Between a quadcopter's battery and its main board we need a carrier, 300,000 a year. Take x and y from the craft's centre and z from the tops of four posts at x ±15, y ±19.6, on which it rests. The posts at (15, −19.6) and (−15, 19.6) take 1.4 mm screws; the other two have 1.4 mm pegs, 1.5 high.

The cell's top is at z −0.8, and the cell slides out to the rear (+y). The board is 36 mm square, weighs about 5 g, and must lie with its underside at z 10 on 1.4 x 4 mm screws at x and y ±12.3.

The carrier also stows the supply socket, 6.4 wide, 4.2 high and 10.5 long, with its mouth at y 24.5 and its middle at x −8.9. The owner pulls it out to the rear by hand and pushes it back. The slack for that, some 50 mm of lead, lies in a loop on the carrier, under the board. Its two 1.4 mm wires come from the board at x −16, y ±1.6; tugs must not reach their solder.

One ABS moulding can be roof, board mount and socket holder at once. The base is a 1.0 mm plate, 28.2 by 39.2 mm, with an ear on each post: two for screws and two that drop over the pegs. Four 2.9 mm posts lift the board to z 10, with 1.1 mm pilots 4 mm deep.

The socket slides into a channel that grips it by 0.04 mm a side under two lips. The channel flares by 0.4 mm at its mouth, so the socket finds its way in, and ends at y 20, which leaves 4.5 mm of socket to pull on. A strip of floor 3.6 mm wide keeps the socket off the cell. The floor is open on both sides of that strip, so the core can reach through and form the lips without slides.

A fork at x −7 pinches the two wires in a 2.72 mm gap. That squeezes their 2.8 mm by only 0.08 mm, which on soft insulation holds about a newton, while a hand easily pulls with ten. By itself the fork would let a tug through to the solder. So a 2.5 mm wide cable tie is drawn tight round both wires on the board's side of the fork before the board is screwed down, with its head up and the wires a little loose between tie and board. Some 4.8 mm across, the tie can't pass the gap, so the tug ends at the fork.

CAD program (CadQuery, mm):

```python
"""Board carrier. Heights are above the ground on which the craft stands: the post tops, z 0 in the brief, are at 67."""

import math
import cadquery as cq

SMALL_WALL = 1.0
PIN_DRAFT = 0.75  # of bosses, ribs and cored holes
PINCH = 0.04  # a side, where plastic grips plastic
PILOT = 1.1
CLEAR = 1.6
SHORT_SCREW = 4.0
SHELL_SPIGOT_D = 2.9
BOARD_Z = 77.0
BOARD_HOLE = 12.3
BOARD_SCREWS = [(x * BOARD_HOLE, y * BOARD_HOLE) for x in (-1, 1) for y in (-1, 1)]
CARRIER_Z, CARRIER_EAR = 67.0, (15.0, 19.6)
CARRIER_TOP = CARRIER_Z + SMALL_WALL
CARRIER_SCREWS = [(CARRIER_EAR[0], -CARRIER_EAR[1]), (-CARRIER_EAR[0], CARRIER_EAR[1])]
CARRIER_PINS = [CARRIER_EAR, (-CARRIER_EAR[0], -CARRIER_EAR[1])]
PLUG_X, PLUG_Y, PLUG_W, PLUG_H, PLUG_L, SUPPLY_WIRE = -8.9, 24.5, 6.4, 4.2, 10.5, 1.4
CHANNEL_END, CHANNEL_SLIT, CHANNEL_FLARE, FORK_X, LEAD_Z = 20.0, 3.6, 0.4, -7.0, CARRIER_TOP + 1.9  # the supply socket's channel, and the fork that grips its lead and stops the cable tie on it


def tan(degrees):
    return math.tan(math.radians(degrees))


def block(x0, x1, y0, y1, z0, z1):
    return cq.Workplane(origin=(x0, y0, z0)).box(x1 - x0, y1 - y0, z1 - z0, centered=False)


def pin(d, tip, root, draft=PIN_DRAFT):
    """A boss: d across at the height tip, widening to the height root."""
    length = tip - root
    return cq.Solid.makeCone(d / 2 + length * tan(draft), d / 2, length, cq.Vector(0, 0, root))


def pilot(tip, face):
    """The cored hole in which a screw cuts its thread."""
    return cq.Solid.makeCone(PILOT / 2 - 0.05, PILOT / 2 + 0.01, face - tip, cq.Vector(0, 0, tip))


def rib(x0, x1, y0, y1, tip, root, draft=PIN_DRAFT):
    """A rectangle at the height tip that widens to the height root."""
    grow = (tip - root) * tan(draft)
    return (
        cq.Workplane(origin=((x0 + x1) / 2, (y0 + y1) / 2, root))
        .rect(x1 - x0 + 2 * grow, y1 - y0 + 2 * grow)
        .workplane(offset=tip - root)
        .rect(x1 - x0, y1 - y0)
        .loft(ruled=True)
    )


def channel_sides():
    """The room for the supply socket under the channel's two lips, which the core forms through the floor; both flare at the mouth."""
    half, top, front, knee = PLUG_W / 2 - PINCH, CARRIER_TOP + PLUG_H - PINCH, PLUG_Y - PLUG_L, CHANNEL_END - 3 * CHANNEL_FLARE
    sections = []
    for y, flare in ((front, 0), (knee, 0), (CHANNEL_END, CHANNEL_FLARE)):
        corners = [(CHANNEL_SLIT / 2, CARRIER_Z), (half + flare + 0.06, CARRIER_Z), (half + flare, top + flare), (CHANNEL_SLIT / 2, top + flare)]
        sections.append(cq.Wire.makePolygon([cq.Vector(x, y, z) for x, z in corners], close=True))
    side = cq.Solid.makeLoft(sections, True)
    return cq.Workplane().newObject([side, side.mirror("YZ")]).translate((PLUG_X, 0, 0))


def make_board_carrier():
    """Roofs the cell, carries the main board, and holds the supply socket and its lead clear of both."""
    half, front = PLUG_W / 2 + SMALL_WALL + 0.15, PLUG_Y - PLUG_L - SMALL_WALL - 0.1
    windows = (
        cq.Workplane(origin=(0, 0, CARRIER_Z))
        .pushPoints([(0, -20.5), (3.5, 19.5)])
        .rect(14, 15)
        .extrude(SMALL_WALL)
        .edges("|Z")
        .fillet(2)
    )
    carrier = (
        cq.Workplane(origin=(0, 0, CARRIER_Z))
        .rect(2 * BOARD_HOLE + 3.6, 2 * CARRIER_EAR[1])
        .extrude(SMALL_WALL)
        .edges("|Z")
        .fillet(2)
        .pushPoints(CARRIER_SCREWS + CARRIER_PINS)
        .circle(2.3)
        .extrude(SMALL_WALL)
        .pushPoints(CARRIER_SCREWS + CARRIER_PINS)
        .circle(CLEAR / 2)
        .cutBlind(SMALL_WALL)
        .cut(windows)
        .moveTo(PLUG_X, (front + CHANNEL_END) / 2)
        .rect(2 * half, CHANNEL_END - front)
        .extrude(SMALL_WALL)
    )
    post = pin(SHELL_SPIGOT_D, BOARD_Z, CARRIER_TOP, 1)
    core = pilot(BOARD_Z - SHORT_SCREW, BOARD_Z)
    screws = cq.Workplane().pushPoints(BOARD_SCREWS)
    return (
        carrier
        .union(rib(PLUG_X - half, PLUG_X + half, front, CHANNEL_END - 0.1, CARRIER_TOP + PLUG_H + SMALL_WALL + 0.1, CARRIER_TOP))
        .union(rib(FORK_X - 0.6, FORK_X + 0.6, -2.8, 2.8, LEAD_Z + SUPPLY_WIRE, CARRIER_TOP))
        .union(screws.eachpoint(lambda loc: post.moved(loc)))
        .cut(channel_sides())
        .cut(block(PLUG_X - CHANNEL_SLIT / 2, PLUG_X + CHANNEL_SLIT / 2, front - 1, PLUG_Y, CARRIER_TOP, BOARD_Z))
        .cut(block(FORK_X - 1, FORK_X + 1, PINCH - SUPPLY_WIRE, SUPPLY_WIRE - PINCH, CARRIER_TOP + 1, BOARD_Z))
        .cut(screws.eachpoint(lambda loc: core.moved(loc)))
    )


result = make_board_carrier()
```
